The rear wheel of a small rubberless link track is a pair of discs, 32 mm in diameter and 5 mm thick. Three of these parts tie each pair together.

- The discs' inner faces stand 17 mm apart, set also by a central hub of that length.
- The parts stand on a 9 mm radius from the wheel's axis.
- An M2.5 x 10 screw comes through each disc into each end, so 5 mm of it is left to grip.
- The central hub is 12 mm in diameter.
- The track's guide horns run between the discs and reach in to 12.5 mm from the axis.
- The wheel is opened now and then to change bearings.
- Quantity: 1,200 a year.

A round post with one thread right through serves both screws and has no wrong way round. It is turned from brass bar, which cuts and taps cleanly in this number.

Its length is 17 mm, the same as the hub, so the screws clamp the discs without bowing them. Each screw grips over 5 mm, two thread diameters, and 7 mm stays free between the screw tips.

The diameter is settled by the room around it. On a 9 mm radius, a 5 mm post reaches from 6.5 to 11.5 mm from the axis. That clears the hub by 0.5 mm and the guide horns by 1 mm. It leaves about 1.25 mm of wall outside the M2.5 thread. A 0.2 mm chamfer on each outer edge lets the ends sit flat on the discs.

The model, in CadQuery:

```python
"""Idler post."""

import cadquery as cq

HUB_L = 17
IDLER_POST_D = 5


def tube_profile(d, bore, length, edge=0.2):
    return [(bore / 2, 0), (d / 2 - edge, 0), (d / 2, edge), (d / 2, length - edge), (d / 2 - edge, length), (bore / 2, length)]


d = IDLER_POST_D
bore = 2.5
length = HUB_L

result = (
    cq.Workplane("XZ")
    .polyline(tube_profile(d, bore, length))
    .close()
    .revolve(360, (0, 0, 0), (0, 1, 0))
)
```
